- Bearing for one end of a swinging handle, on the ridge of a box lid. Two per box; 400 a year.
- Datum: the handle's axis, which runs along the ridge.
- Handle: a 5.3 mm round journal. A shoulder outside and an end cap inside leave 9.6 mm along the axis.
- Ridge: brass-covered, two 45° slopes with a 2.1 mm rounded crown 5.1 mm below the axis.
- A 6.35 mm hole runs down through the ridge to 18.4 mm below the axis. From there on it is 3.4 mm, down to a flat seat inside the lid at 28.4 mm.
- Load: 100 N straight up.
- The eye must not twist on the ridge, and nothing may show of how it is held.

It is held from inside by an M3 × 20 screw with two washers: 100 N / 5.0 mm² = 20 MPa. The screw enters a 6 mm stem that goes down the ridge hole and ends 16.1 mm below the axis. Its thread is 7 mm deep, and about 6 mm of that is used.

Under the eye, a saddle 8.6 mm square is hollowed to the two slopes. Tightening the screw seats it astride the ridge, which stops it from twisting.

The ring is 8.8 mm wide, so it has 0.8 mm of play between shoulder and cap. Four ribs decorate it. Between them the wall round the 5.7 mm bore is 1.55 mm, at the crests 2.15 mm.

Ribs, saddle and stem in one piece call for lost-wax casting, in brass CC754S. Bore and thread are cut afterwards.

The part in CadQuery (millimetres):

```python
"""Handle eye."""

from math import cos, radians, sin
import cadquery as cq

DEPTH = 226
WALL_H = 84
FLOOR_T = 10
ROUND = 1.5  # eased edges of the wood, and the inside of the brass that wraps them
OVERHANG = 0.5
RIM_H = 11
PITCH = 45
EDGING_T = 0.61
PLATE_T = 0.91
EYE_D = 10
EYE_W = 8.8
EYE_RIBS = 4
EYE_BORE = 5.7
STEM_D = 6
SADDLE_W, SADDLE_R, EYE_RISE = 8.6, 3.2, 0.1  # each eye sits astride the ridge cap
THREAD = 3
STEM_L = 11
STEM_TAP = 7
FLOOR_Z = PLATE_T
WALL_Z = FLOOR_Z + FLOOR_T
SEAM_Z = WALL_Z + WALL_H
EAVE_Z = SEAM_Z + RIM_H
RUN = DEPTH / 2 + OVERHANG
SIN, COS = sin(radians(PITCH)), cos(radians(PITCH))
RIDGE_Z = EAVE_Z + RUN * SIN / COS
CROWN_Z = RIDGE_Z - ROUND / COS + ROUND + EDGING_T
BAIL_Z = CROWN_Z + EYE_RISE + EYE_D / 2

STEM_Z = -EYE_D / 2 - EYE_RISE - STEM_L


def eye_casting():
    rib, root, ridge = EYE_W / EYE_RIBS, EYE_D / 2 - 0.6, RIDGE_Z + EDGING_T / COS - BAIL_Z
    saddle = cq.Workplane("XY").rect(SADDLE_W, SADDLE_W).extrude(STEM_Z).edges("|Z").fillet(SADDLE_R)
    cap = (
        cq.Workplane("YZ")
        .polyline([
            (0, ridge),
            (-2 * STEM_L * COS, ridge - 2 * STEM_L * SIN),
            (2 * STEM_L * COS, ridge - 2 * STEM_L * SIN),
        ])
        .close()
        .extrude(SADDLE_W, both=True)
        .edges(">Z")
        .fillet(ROUND + EDGING_T)
    )
    profile = cq.Workplane("XY").moveTo(EYE_W / 2, 0).lineTo(-EYE_W / 2, 0).lineTo(-EYE_W / 2, root)
    for k in range(EYE_RIBS):
        x = rib * k - EYE_W / 2
        profile = profile.threePointArc((x + rib / 2, root + 0.6), (x + rib, root))
    barrel = profile.close().revolve(360, (0, 0), (1, 0))
    stem = cq.Workplane("XY").circle(STEM_D / 2).extrude(STEM_Z)
    return saddle.cut(cap).union(barrel).union(stem)


bore = cq.Workplane("YZ").circle(EYE_BORE / 2).extrude(EYE_W / 2, both=True)
tap = cq.Workplane("XY", origin=(0, 0, STEM_Z)).circle(THREAD / 2).extrude(STEM_TAP)  # M3

result = eye_casting().cut(bore).cut(tap)
```
